A levelling rod keeps a robot's wrist horizontal by linking it to a crank at the elbow. Its two bearing eyes are round, 100 mm across and 35 mm wide, and their centres are 1,380 mm apart; your part joins them and is welded to both. The rod carries up to 12 kN in a hard stop, in pull or push. From its middle plane, the crank's face is 19 mm away on one side and a lever plate 31 mm away on the other. Everything rides on the arm, so weight counts. One goes into each of 120 robots a year.

Push decides the section, because a long thin rod buckles before it is overstressed. I use S235 rectangular tube, 50.8 by 31.75 with a 3.2 mm wall. Across its weak way, with the rounded corners taken off, it would buckle at π² × 210,000 × 68,800 / 1,380² = 75 kN, just over six times the load. The plain stress is 12,000 / 458 = 26 MPa. It weighs about 4.6 kg; a solid bar of that outline would weigh over three times as much.

The narrow side lies across the arm. At 31.75 mm it sits inside the 35 mm eyes with 1.6 mm left on either side for the weld, and clears the crank's face by 3 mm.

The tube is sawn to 1,290 mm, and both ends are coped to the 100 mm eyes, so the weld follows a close joint all round. The eyes' bearing seats are finished after welding, so the saw needn't hold the distance between centres.

The model, in FreeCAD:

```python
"""Front rod tube."""

import math

import FreeCAD as App
import Part
from FreeCAD import Vector

FOREARM = 1380
BAR = (50.8, 31.75, 3.175)
EYE_D = 100


def bore(d, z0, z1, x, y):
    return Part.makeCylinder(d / 2, z1 - z0, Vector(x, y, z0))


def rounded(width, height, radius, start, end):
    """A bar along x with its four long edges rounded."""
    box = Part.makeBox(end - start, width, height, Vector(start, -width / 2, -height / 2))
    long_edges = [e for e in box.Edges if e.BoundBox.XLength > (end - start) / 2]
    return box.makeFillet(radius, long_edges)


def box_tube(section, start, end):
    """A length of rectangular tube along x: its depth along y, its width along z."""
    depth, width, wall = section
    outer = rounded(depth, width, 2 * wall, start, end)
    inner = rounded(depth - 2 * wall, width - 2 * wall, wall, start, end)
    return outer.cut(inner)


FRONT_ROD = (FOREARM, EYE_D, EYE_D, 0)


def bar_foot(d, offset):
    return math.sqrt((d / 2) ** 2 - (BAR[0] / 2 - BAR[2] + abs(offset)) ** 2)


def coped_bar(span, first, second, offset):
    tube = box_tube(BAR, bar_foot(first, offset), span - bar_foot(second, offset))
    near = bore(first, -BAR[1], BAR[1], 0, -offset)
    # turn the cylinder's seam away from the tube
    near.rotate(Vector(0, -offset, 0), Vector(0, 0, 1), 180)
    far = bore(second, -BAR[1], BAR[1], span, -offset)
    return tube.cut(near).cut(far).removeSplitter()


result = coped_bar(*FRONT_ROD)
Part.show(result)
```
